Under the glass of a lift-off tea tray lies a board that carries the pane and closes the wooden frame.

Datum: tray centre, underside.
- The frame's recess is 710 × 460 mm and 6 deep. Its wooden land runs from x 335 to 355 and y 210 to 230.
- The pane, 667 × 417 × 4 and 2.8 kg, rests on this board. To replace it, the board must come off with hand tools.
- Four M4 countersunk screws pass through into the handles at x ±346, y ±42. Their heads must not scratch.
- Eight locating blocks, 60 × 10, are fixed underneath: along x at (±190, ±207), along y at (±342, ±96). They take sideways knocks.
- On the cart, the tray rests 2 mm above a flat top.
- 5 kg of crockery, and some spilt tea.

120 a year.

The recess sets the thickness, so I take 6 mm plywood, 709 × 459 mm, which leaves 0.5 mm of room at each edge. It is cut on a router and painted against spills. On the cart, any sag ends on the top after 2 mm.

Twelve 3 mm countersunk screws hold it to the frame's land: four along each long side and two at each end. When the tray is lifted, crockery, pane and board weigh about 9 kg, so each screw carries some 7 N. The handle screws pass through the board as well and must come out with it. Their countersinks are 11 mm wide, which sinks the heads 1 mm below the face.

Each block gets a seat 2 mm deep, so a knock bears on the seat's wall and not on glue alone. The seats are 10.2 mm wide slots with round ends beyond the 60 mm block, as the cutter leaves them, and they lie clear of every screw.

The model, in CadQuery:

```python
"""Tray backing."""

import cadquery as cq

SIDES = (-1, 1)
FIT = 0.2
TOP_L, TOP_W, TOP_COVE = 690, 420, 10
NOTCH = 0.5  # room at a board's edge, in a notch, groove or rebate
TRAY_L = 720
TRAY_W = 470
BACKING_T = 6
BACKING_IN = 5
SCREW_IN, SIDE_SCREWS, END_SCREWS = 14, (-285, -95, 95, 285), (-150, 150)
GUIDE_L = 60
GUIDE_W = 10
GUIDE_X, GUIDE_Y, GUIDE_SUNK, GUIDE_ROOM = 190, 96, 2, 2
LOOP_FEET = 84
LOOP_HOLE = 4.5
LOOP_HEAD = 9
LOOP_SUNK = 1
BACKING_SCREW = (3, 16)

LOOP_X = TRAY_L / 2 - SCREW_IN
BACKING_SCREWS = [(x, s * (TRAY_W / 2 - SCREW_IN)) for s in SIDES for x in SIDE_SCREWS] + [(s * LOOP_X, y) for s in SIDES for y in END_SCREWS]
GUIDE_IN = TOP_COVE - GUIDE_ROOM - GUIDE_W / 2
GUIDE_SLOT = (GUIDE_L + GUIDE_W + FIT, GUIDE_W + FIT)

piece = cq.Workplane("XY").box(
    TRAY_L - 2 * (BACKING_IN + NOTCH),
    TRAY_W - 2 * (BACKING_IN + NOTCH),
    BACKING_T,
    centered=(True, True, False),
)

piece = (
    piece.faces("<Z").workplane(origin=(0, 0, 0))
    .rarray(2 * GUIDE_X, TOP_W - 2 * GUIDE_IN, 2, 2)
    .slot2D(*GUIDE_SLOT)
    .cutBlind(-GUIDE_SUNK)
    .faces("<Z").workplane(origin=(0, 0, 0))
    .rarray(TOP_L - 2 * GUIDE_IN, 2 * GUIDE_Y, 2, 2)
    .slot2D(*GUIDE_SLOT, angle=90)
    .cutBlind(-GUIDE_SUNK)
)

piece = (
    piece.faces("<Z").workplane(origin=(0, 0, 0))
    .pushPoints(BACKING_SCREWS)
    .cskHole(BACKING_SCREW[0] + 0.4, 2 * BACKING_SCREW[0], 90)
    .faces("<Z").workplane(origin=(0, 0, 0))
    .rarray(2 * LOOP_X, LOOP_FEET, 2, 2)
    .cskHole(LOOP_HOLE, LOOP_HEAD + 2 * LOOP_SUNK, 90)
)

result = piece
```
